- One of two identical side plates of a lift carriage, 50.8 mm apart.
- Datum: y from the guide rail's middle, positive to the rear; z from the carriage's middle.
- Four rollers on adjusters with 18 mm shanks: y = ±53.4, z = 131 and −129.
- M10 bolts: gun support at (−105, ±100) and (−50, 0); belt block at (86.2, 20) and (86.2, −60); end blocks at (±40, ±177.3), whose outer faces meet the buffers at z = ±190.
- Earthing brush M8 at (0, 90).
- Limit switches: two M12 inductive sensors with a range of 4 mm on all metals, 2 mm off one plate's outer face at y = 107, respond when its top or bottom edge reaches them, 50 mm before the buffers.
- Side rollers, 60 mm diameter and 18 mm wide, pass through the plate at y = 0. Their axes run along y, 16 mm inside the plate's inner face. On one plate they are at z = ±52, on the other at ±128.
- Room: y = −140 to 135.
- Loads: 420 N per roller; belt 1,600 N peak, shared by both plates.
- 120 a year.

Every interface lies in one plane, so the part is a flat plate, 6.35 mm of 6061-T6 aluminium. It moves with every stroke, and aluminium keeps it light. The outline is laser-cut. The four 18 mm adjuster seats are then drilled and reamed, because the adjusters must turn in them without slack.

The plate is 380 mm high, flush with the end blocks, and runs from y = −123 to 120, inside the room at both ends. The front corners are cut back by 55 x 70 mm, where no bolt needs metal. The rear corners stay full, because the limit switches sense them.

An 80 x 160 mm window passes the side rollers at ±52. Two windows of 42 x 56 mm pass those at ±128, where a 60 mm roller cuts the plate over 51 mm. Having all three in each plate lets one cut part serve both sides.

CAD program (build123d, mm):

```python
"""Carriage half. The guide rail's middle, the brief's y = 0, is at y = 155 here; z = 0 is the carriage's middle in both."""

import math
from build123d import *

PLATE_T = 6.35
CLEAR = {3: 3.4, 4: 4.5, 5: 5.5, 6: 6.6, 8: 9, 10: 11, 12: 13}  # clearance holes
BELT_PITCH = 10
BELT_BACK = 1.1
PULLEY_TEETH = 44
PULLEY_R = PULLEY_TEETH * BELT_PITCH / (2 * math.pi)
DRIVE_Y = 325
BELT_FRONT = DRIVE_Y - PULLEY_R
CLAMP_DROP = 20
GUIDE = (38.1, 50.8)
GUIDE_Y = 155
CARRIAGE_H, CARRIAGE_YS, CARRIAGE_GAP = 380, (32, 275), 50.8
BLADE_BOLTS = [(50, -100), (50, 100), (105, 0)]
BLOCK, BLOCK_BOLTS = (CARRIAGE_GAP, 130, 25.4), 40
ROLLER_D = 56
ROLLER_Z = 130
SIDE_ROLLER_ZS = (52, 128)
BRUSH_Z = 90
ECCENTRIC_D = 18
ECCENTRIC_THROW = 1
ROLLER_YS = (GUIDE_Y - GUIDE[1] / 2 - ROLLER_D / 2, GUIDE_Y + GUIDE[1] / 2 + ROLLER_D / 2)
BELT_BLOCK_Y, STRIKER_Z = BELT_FRONT - BELT_BACK - BLOCK[2] / 2, (CARRIAGE_H - BLOCK[2]) / 2
BLOCK_BOLT_PLACES = [(BELT_BLOCK_Y, s * BLOCK_BOLTS - CLAMP_DROP) for s in (-1, 1)] + [(GUIDE_Y + s * BLOCK_BOLTS, t * STRIKER_Z) for t in (-1, 1) for s in (-1, 1)]
SIDE = Plane.YZ
CUT = Mode.SUBTRACT


def outline(*corners, r=0):
    """A sketch through the corners, which are rounded by r."""
    with BuildSketch() as sketch:
        Polygon(*corners, align=None)
        if r:
            fillet(sketch.vertices(), r)
    return sketch.sketch


def pad(plane, sketch, start, end, mode=Mode.ADD):
    """Extrudes a sketch between two heights over its plane."""
    extrude(plane.offset(start) * sketch, amount=end - start, dir=plane.z_dir, mode=mode)


def window(plane, centre, size, r, start=-1000, end=1000):
    """Cuts a rectangle with round corners."""
    with BuildSketch() as sketch:
        with Locations(centre):
            RectangleRounded(*size, r)
    pad(plane, sketch.sketch, start, end, CUT)


def holes(plane, points, d, depth=None):
    with Locations(*[plane.location * Pos(u, v) for u, v in points]):
        Hole(d / 2, depth)


ROLLER_PLACES = [(y, s * ROLLER_Z) for y in ROLLER_YS for s in (-1, 1)]

(front, rear), h = CARRIAGE_YS, CARRIAGE_H / 2
with BuildPart() as half:
    pad(SIDE, outline((front, 70 - h), (front + 55, -h), (rear, -h), (rear, h), (front + 55, h), (front, h - 70), r=6), 0, PLATE_T)
    window(SIDE, (GUIDE_Y + 15, 0), (80, 160), 12)
    for s in (-1, 1):  # the side rollers reach through these three
        window(SIDE, (GUIDE_Y + 7, s * SIDE_ROLLER_ZS[1]), (42, 56), 5)
    holes(SIDE, [(y, z + ECCENTRIC_THROW) for y, z in ROLLER_PLACES], ECCENTRIC_D)
    holes(SIDE, BLADE_BOLTS + BLOCK_BOLT_PLACES, CLEAR[10])
    holes(SIDE, [(GUIDE_Y, BRUSH_Z)], CLEAR[8])  # earthing brush

result = half.part
```
